A 5.3 kg monitor on its stand has to be fixed to a swivel block at an operator's place, by a tray between them. With x forward from the swivel's axis, the block's flat top is 60 mm wide and runs from x −50 to 90, with M6 threads on its centre line at x −32 and 70; the stand's foot covers x −113 to −53 and 40 mm to each side, and takes two M5 screws from below at x −84, 22 mm either side of the centre line. The M6 screws may not stand above the tray, people turn the screen by hand, and 20 trays a year are needed.

The stand's foot lies wholly behind the block, so the tray has to reach back past it and be stiff enough that the screen does not nod when it is turned.

I cut it from 8 mm 5052-H32 sheet by laser. The M6 heads sink about 3.4 mm, which leaves more than half the thickness under them. The M5 screws pass up through plain holes behind the block, where a key can reach them.

The outline is 217 mm long. Before its corners are rounded, it starts 110 mm wide behind the stand, widens to 250 mm, and narrows again at the front; the rounding brings the greatest width down to 244 mm. At the block's rear edge, where the overhang bends it, it is about 170 mm wide.

All corners are rounded by 18 mm and the edges are tumbled, because hands and leads brush past them.

The part in CadQuery (millimetres):

```python
"""Monitor tray."""

import cadquery as cq

TRAY_T = 8
CLEAR = {3: 3.4, 4: 4.5, 5: 5.5, 6: 6.6, 8: 9, 10: 11, 12: 13.5}

SUNK_HEAD = {3: (6.7, 2), 4: (9, 2.5), 6: (13.4, 4), 8: (17.9, 5)}
TRAY_SCREWS = [(x, 0) for x in (-32, 70)]
STAND_SCREWS = [(-84, y) for y in (-22, 22)]

tray = (
    cq.Workplane("XY")
    .polyline([(-122, -55), (40, -125), (75, -95), (95, -30), (95, 30), (75, 95), (40, 125), (-122, 55)])
    .close()
    .extrude(TRAY_T)
    .edges("|Z")
    .fillet(18)
)
tray = (
    tray.faces(">Z")
    .workplane(origin=(0, 0, 0))
    .pushPoints(TRAY_SCREWS)
    .cskHole(CLEAR[6], SUNK_HEAD[6][0], 90)
    .pushPoints(STAND_SCREWS)
    .hole(CLEAR[5])
)

result = tray
```
